Please design the right-hand side member of a small towing cart, 300 a year. Measure y back from the nose, z from the floor, and x outward from the centre line.

Its top is the deck at z 228. Hung under it are a front shelf, on M10 bolts at x 210, y 82 and 160, and the drive frame, at x 210, y 598 and 682. On the deck stand a cabinet (M5 at x 222, y 237.5 and 317.5, no access from below) and a battery bed (M8 at x 210, y 423 and 535, likewise). A bumper arm lies against its inner side, with M6 screws at y 112 and 132, z 199. Two push-in cable ties for 5.5 mm holes sit at y 215 and 338, z 199.

In braking the front wheel pushes up with 225 N on this member at y 145. Stay within x 248 and y 20 to 730. Indoor use.

The member needs a flat deck for the bolted units and an upright side for the bumper arm, so an angle does both jobs. I bend it from 5 mm S235, 50 x 50 and 705 long. Laser cutting puts all the holes in before the one bend.

Taking the drive frame's front bolt as the support, the wheel load gives 225 × 0.453 = 102 N m. Through the 11 mm bolt hole there the section modulus is about 3,000 mm³, so the stress is 34 N/mm².

The thickness also gives the cabinet's M5 screws six turns of thread, so they need no nut. The battery's M8 bolts get weld nuts, set in 10.5 mm holes, because nobody can hold a nut under the deck. A further 11 mm hole stands at y 640.

The long cut edges are broken by 0.3 mm before powder coating, and the threads stay bare.

The part in CadQuery (millimetres):

```python
"""Rail right. Here x runs to the cart's left, so this member lies at negative x; y and z run as in the brief."""

import cadquery as cq

LENGTH = 730
WIDTH = 495
CLEAR = {3: 3.4, 4: 4.5, 5: 5.5, 6: 6.6, 8: 9, 10: 11}
WELD_NUT = {6: (8, 11, 5), 8: (10.5, 14, 6.5), 10: (12.5, 17, 8)}  # DIN 929: hole, across flats, height
EDGE_BREAK = 0.3  # brushed onto the cut edges of sheet pieces over 300 long; smaller pieces are tumbled
DECK = 228
RAIL = 50
RAIL_T = 5
CAP_WALL = 2.5
CAP_Y = 20
RAIL_X = WIDTH / 2 - CAP_WALL
BOLT_X, FRONT_BOLTS_Y, REAR_BOLTS_Y = 210, (82, 160), (598, 682)
RAIL_TIE_Y = (215, 338)
RAIL_SPARE_Y = 640
RAIL_SIDE_Z = 199
TIE_HOLE = 5.5
ARM_SCREWS_Y = (112, 132)
CABINET_X = 208
CABINET_Y = 200
SIDE_D = 152
COVER_T = 1.5
SIDE_Y = CABINET_Y + COVER_T + SIDE_D / 2
CABINET_FEET = [(14, y) for y in (-40, 40)]
BATTERY_Y = 479
BED_BOLTS_Y = (-56, 56)

HOLE_DEPTH = 7
y0, y1 = CAP_Y + CAP_WALL, LENGTH - CAP_WALL

# angle section, bent to an inside radius of RAIL_T
rail = (
    cq.Workplane("XZ", origin=(0, y0, 0))
    .moveTo(-RAIL_X, DECK - RAIL)
    .lineTo(-RAIL_X, DECK - 2 * RAIL_T)
    .tangentArcPoint((2 * RAIL_T, 2 * RAIL_T), relative=True)
    .lineTo(-RAIL_X + RAIL, DECK)
    .lineTo(-RAIL_X + RAIL, DECK - RAIL_T)
    .lineTo(-RAIL_X + 2 * RAIL_T, DECK - RAIL_T)
    .tangentArcPoint((-RAIL_T, -RAIL_T), relative=True)
    .lineTo(-RAIL_X + RAIL_T, DECK - RAIL)
    .close()
    .extrude(-(y1 - y0))
)

# holes in the top flange
top = cq.Workplane("XY", origin=(0, 0, DECK))
rail = (
    rail.copyWorkplane(top)
    .pushPoints([(-BOLT_X, y) for y in (*FRONT_BOLTS_Y, *REAR_BOLTS_Y, RAIL_SPARE_Y)])
    .hole(CLEAR[10], HOLE_DEPTH)
    .copyWorkplane(top)
    .pushPoints([(-CABINET_X - x, SIDE_Y + y) for x, y in CABINET_FEET])
    .hole(5, HOLE_DEPTH)
    .copyWorkplane(top)
    .pushPoints([(-BOLT_X, BATTERY_Y + y) for y in BED_BOLTS_Y])
    .hole(WELD_NUT[8][0], HOLE_DEPTH)
)

# holes in the side flange, from its inner face outwards
side = cq.Workplane("YZ", origin=(-RAIL_X + RAIL_T, 0, 0))
rail = (
    rail.copyWorkplane(side)
    .pushPoints([(y, RAIL_SIDE_Z) for y in ARM_SCREWS_Y])
    .hole(CLEAR[6], HOLE_DEPTH)
    .copyWorkplane(side)
    .pushPoints([(y, RAIL_SIDE_Z) for y in RAIL_TIE_Y])
    .hole(TIE_HOLE, HOLE_DEPTH)
)

# the sheet's outline on both faces, without the short edges across its thickness
result = (
    rail.faces("<Y or >Y or <Z or >X")
    .edges()
    .filter(lambda e: e.Length() > RAIL_T + 1)
    .chamfer(EDGE_BREAK)
)
```
